We need the start button for the top of a household floor robot. It passes a finger's press to a small key switch. Heights are from the top face of the circuit board below.

- Switch: body 6 x 6 and 3.5 high, legs out to 4.5 from its middle and 1.3 high. Its plunger tops out at 5.0, moves 0.25 and needs 5 N.
- Opening above it, on the same centre: a cushion shape 23.5 x 17.1 at height 3.7, with sides bowed out by 1.6 and well-rounded corners. It widens upward by 1° a side.
- The collar round the opening has its underside at 3.7. The outer skin is at 8.0.

The button must be easy to find by touch, must not fall out when the robot is turned over, and must never hold the key down by itself. It is seen from above. 60,000 a year.

The button has to float between the collar and a key that moves only 0.25 mm, so the heights settle most of it.

It is moulded in ABS, which gives a good visible face straight from the tool. The cushion is 23.1 x 16.7 at its shoulder and tapers upward by 1°, so it stays free in the opening. Its top is at 8.9, about 0.9 proud of the skin, with a 0.8 round on the edge for the finger.

A flange stands about 1.5 out all round and is 1.2 thick. It is too wide for the opening, so it keeps the button in. Its upper face lies 0.3 under the collar, and that play keeps the collar from pressing the button on to the key.

The inside is hollow under a 1.5 roof and clears the switch body. A post in the middle comes down to height 5.0 and meets the plunger. It is a cross of two ribs, 2.6 across and 0.8 thick, which is about half the roof. A solid post of that width would be 1.7 times as thick as the roof, and would leave a sink mark in the middle of the visible face. The gate is on the flange, where nobody sees it.

The model, in CadQuery:

```python
"""Button. The top face of the circuit board is at z = 54.3, and the middle of the opening at x = 0, y = 52."""

import cadquery as cq

DRAFT = 1.0
RIB_DRAFT = 0.6
BUTTON_Y = 52
BUTTON_W = 23
BUTTON_H = 16.6
BUTTON_TOP = 63.2
COLLAR_Z = 58
DISPLAY_Z = 54.3
KEY_H = 5
BUTTON_PLAY, BUTTON_FOOT = 0.3, 56.5  # the play over its flange keeps the key from being held down


def prism(sketch, z0, z1, draft=DRAFT):
    """The sketch as a prism that has its size at z0 and narrows toward z1."""
    return cq.Workplane("XY", origin=(0, 0, z0)).placeSketch(sketch).extrude(z1 - z0, taper=draft)


def rib(length, width, z0, z1):
    """A drafted rib through the middle of the button."""
    return cq.Workplane("XY", origin=(0, BUTTON_Y, z0)).rect(length, width).extrude(z1 - z0, taper=RIB_DRAFT)


def button_plan(grow=0.0):
    """A cushion: four bulging sides with round corners."""
    w, h, bulge = BUTTON_W / 2 + grow, BUTTON_H / 2 + grow, 1.6
    corners = [(sx * (w - bulge), BUTTON_Y + sy * (h - bulge)) for sx, sy in ((1, -1), (1, 1), (-1, 1), (-1, -1))]
    middles = [(w, BUTTON_Y), (0, BUTTON_Y + h), (-w, BUTTON_Y), (0, BUTTON_Y - h)]
    sketch = cq.Sketch()
    for k in range(4):
        sketch = sketch.arc(corners[k], middles[k], corners[(k + 1) % 4])
    return sketch.assemble().vertices().fillet(4.5 + grow).reset()


shoulder, roof = COLLAR_Z - BUTTON_PLAY, BUTTON_TOP - 1.5
button = prism(button_plan(0.05), shoulder, BUTTON_TOP).faces(">Z").edges().fillet(0.8)
button = button.union(prism(button_plan(1.6), BUTTON_FOOT, shoulder, 0))  # flange
button = button.cut(prism(button_plan(-1.3), BUTTON_FOOT, roof))

# bears on the key switch; thin ribs, against a sink mark in the top
cross = rib(2.6, 0.8, roof, DISPLAY_Z + KEY_H).union(rib(0.8, 2.6, roof, DISPLAY_Z + KEY_H))
button = button.union(cross)

result = button
```
